The hollow inner link of a robot arm has a hatch in its underside, through which fitters reach the cable clip. It needs a lid.

- The hatch opening is 160 × 90 mm, in a recess of 191 × 121 mm with 8.5 mm corners.
- The recess floor lies 6.8 mm under the link's skin.
- Eight M4 threads lie at ±28 and ±84 mm along the recess and ±52.5 mm across, from its centre.
- A foam gasket lies under the lid. Spacer rings at the screws hold it to 2.8 mm.
- The lid may not stand proud of the skin; screw heads may.
- It carries no load but the gasket's pressure, and moves with the arm.
- Painted surroundings, IP54, 400 a year.

The lid has to press evenly on soft foam between screws up to 105 mm apart, and it rides on a moving arm. Flat 5052 aluminium is light and needs nothing but cutting, so it is laser-cut and then painted like the link.

Of the recess's 6.8 mm the gasket takes 2.8. I use all of the remaining 4 mm: the sheet then lies flush and is as stiff as the room allows.

The blank is 190 × 120 with 8 mm corners, which leaves 0.5 mm all round for paint and tolerances. The eight holes are 4.5 mm, so the screws find their threads without fitting. Their centres lie 7.5 mm from the long edges, over the middle of the gasket's band.

The part in FreeCAD (millimetres):

```python
"""Arm cover."""

import FreeCAD as App
import Part
from FreeCAD import Vector

CLEARANCE = {3: 3.4, 4: 4.5, 5: 5.5, 6: 6.6, 8: 9, 10: 11}
ARM_COVER = (190, 120, 4)  # length, width, thickness
ARM_FRAME = 15


def both_sides(points):
    """The points on the right, then their mirror images back along the left."""
    return [(x, -y) for x, y in points] + list(points)[::-1]


def oblong(length, width, radius, thickness):
    box = Part.makeBox(length, width, thickness, Vector(-length / 2, -width / 2, 0))
    upright = [e for e in box.Edges if e.BoundBox.ZLength > thickness / 2]
    return box.makeFillet(radius, upright)


ARM_COVER_SCREWS = both_sides([(x, (ARM_COVER[1] - ARM_FRAME) / 2) for x in (-84, -28, 28, 84)])


def plate(shape, thickness, d, points):
    holes = [Part.makeCylinder(d / 2, thickness + 2, Vector(x, y, -1)) for x, y in points]
    return shape.cut(Part.makeCompound(holes))


result = plate(oblong(*ARM_COVER[:2], 8, ARM_COVER[2]), ARM_COVER[2], CLEARANCE[4], ARM_COVER_SCREWS)
Part.show(result)
```
